Between a robot's wrist and its tool bearing sits the housing of the last axis's gear. Datum: the wrist's lower face, distances toward the tool.

The wrist is 79 across, with a 60 mm bore and eight M4 threads on 71. The gear's fixed ring, 60 across and 6.5 thick with twelve M3 screws on 54, must seat at 3.1 facing the wrist, so that it also enters the wrist's bore. Its cup, 42.9 across, spins beyond the seat to 24.5, followed by a 38 mm disc.

The tool bearing's outer ring, 55 across, starts at 28.5 and has to be clamped endwise. It sits in a cap with a 55 mm bore, whose flange begins at 15.7; the eight M4 screws pass through cap and housing into the wrist. Peak torque is 43 N m, and the tool load puts 15 N m of tilt on the bearing at rest. Spatter outside, grease inside: two O-rings of 1.5 mm cord seal against the housing's flat faces, one in a rebate at the mouth of the wrist's bore, 64 across and 1.2 deep, the other in one at the mouth of the cap's, 59 across and ending at 16.7. 300 a year.

The gear's fixed ring does the centring: it fits a 60 mm recess here, 3.1 deep, and reaches 3.4 mm into the wrist's bore. So the housing needs no spigot of its own on that side.

The body is 79 across and ends at 15.5, with eight clearance holes for the long M4 screws and twelve M3 threads, 8.5 deep, for the gear ring. From there a sleeve of 54.96 runs on inside the cap to 28.5 and meets the bearing's outer ring. The cap's flange stays 0.2 mm clear of the body, so the eight screws press the ring between cap and sleeve and not the two flanges together. The cap's O-ring, squeezed to 1.2 mm against the body, seals that gap.

A 45 mm bore gives the spinning cup 1 mm all round and leaves the sleeve a 5 mm wall. 6061 keeps weight off the wrist. All the faces are round, so it is turned from bar in two chuckings, drilled, tapped and painted on its 79 mm rim only. Recess, sleeve and flat faces are masked: the sleeve has just 0.02 mm a side in the cap, and the faces clamp and seal.

The model, in CadQuery:

```python
"""J6 housing. z = 0 is the wrist's centre and z grows toward the tool; the wrist's lower face, the brief's datum, is at z = 52.5."""

import math
import cadquery as cq

PITCH = {3: 0.5, 4: 0.7, 5: 0.8, 6: 1, 8: 1.25, 10: 1.5, 12: 1.75, 16: 2}
CLEAR = {3: 3.4, 4: 4.5, 5: 5.5, 6: 6.6, 8: 9, 10: 11, 16: 18}
DRILL_POINT = 140

SLIP = 0.04
SPLINE_D = 60
SPLINE_PCD = 54
SPLINE_N = 12
CUP_DEPTH = 21.4
CUP_BORE = 11
GENERATOR_L = 11.1
FRICTION_SHIM = (CUP_BORE + 0.2, 27, 1)
ROLLER = (30, 55, 10)
MITRE_BACK = 22.5
B688 = (8, 16, 5)
NOSE_D = 79
CUP_ROOM = 45
CROSS_BEARINGS = (25.5, 46)
NOSE_BEARINGS = (CROSS_BEARINGS[0], 36.5)
SHAFT_COLLAR = 10
GEAR_RING = (B688[0] + 0.05, SHAFT_COLLAR, CROSS_BEARINGS[0] - MITRE_BACK)  # sets the distance of a mitre gear or wave generator and takes its thrust
NOSE_END = 52.5
J6_JOINT = 68
NOSE_PCD = 71
NOSE_SCREWS = 8
J6_SEAT = NOSE_BEARINGS[1] + B688[2] + GEAR_RING[2] + GENERATOR_L
CLAMP_DISC, CLAMP_DISC_Z = (CUP_BORE + 0.2, 38, 3), J6_SEAT + CUP_DEPTH + FRICTION_SHIM[2]  # the cup's screws draw it against the inner ring
ROLLER_Z = CLAMP_DISC_Z + CLAMP_DISC[2]


def stepped(*steps):
    """A contour from (diameter, from, to) steps; a fourth and fifth number chamfer the step's start and end toward the axis (or, if negative, away)."""
    points = []
    for d, start, end, *edges in steps:
        first, last = (*edges, 0, 0)[:2]
        way = math.copysign(1, end - start)
        points += [(d / 2 - first, start), (d / 2, start + way * abs(first))] if first else [(d / 2, start)]
        points += [(d / 2, end - way * abs(last)), (d / 2 - last, end)] if last else [(d / 2, end)]
    return points


J6_HOUSING_PROFILE = (stepped((SPLINE_D, NOSE_END, J6_SEAT, -0.3), (CUP_ROOM, J6_SEAT, ROLLER_Z, 0, -0.3))
                      + stepped((ROLLER[1] - SLIP, ROLLER_Z, J6_JOINT, 0.5), (NOSE_D, J6_JOINT, NOSE_END, 0.5, 0.5)))


def turned(profile):
    """The solid of a profile of (radius, z) about the Z axis."""
    return cq.Workplane("XZ").polyline(profile).close().revolve(360, (0, 0, 0), (0, 1, 0))


def tapped(m, depth):
    """The room of a tapped hole that runs up from z = 0, with its drill point."""
    drill = round(m - PITCH[m], 1) / 2
    drilled = depth + 3 * PITCH[m]
    point = drill / math.tan(math.radians(DRILL_POINT / 2))
    return turned([(0, 0), (m / 2, 0), (m / 2, depth), (drill, depth), (drill, drilled), (0, drilled + point)])


screw_holes = (
    cq.Workplane("XY", origin=(0, 0, NOSE_END))
    .polarArray(NOSE_PCD / 2, 180 / NOSE_SCREWS, 360, NOSE_SCREWS)
    .circle(CLEAR[4] / 2)
    .extrude(J6_JOINT - NOSE_END + 0.3)
)

spline_tap = tapped(3, 8.5).val()
spline_taps = (
    cq.Workplane("XY", origin=(0, 0, J6_SEAT))
    .polarArray(SPLINE_PCD / 2, 0, 360, SPLINE_N)
    .eachpoint(lambda loc: spline_tap.moved(loc), True)
    .combine()
)

housing = turned(J6_HOUSING_PROFILE).cut(screw_holes).cut(spline_taps)

result = housing
```
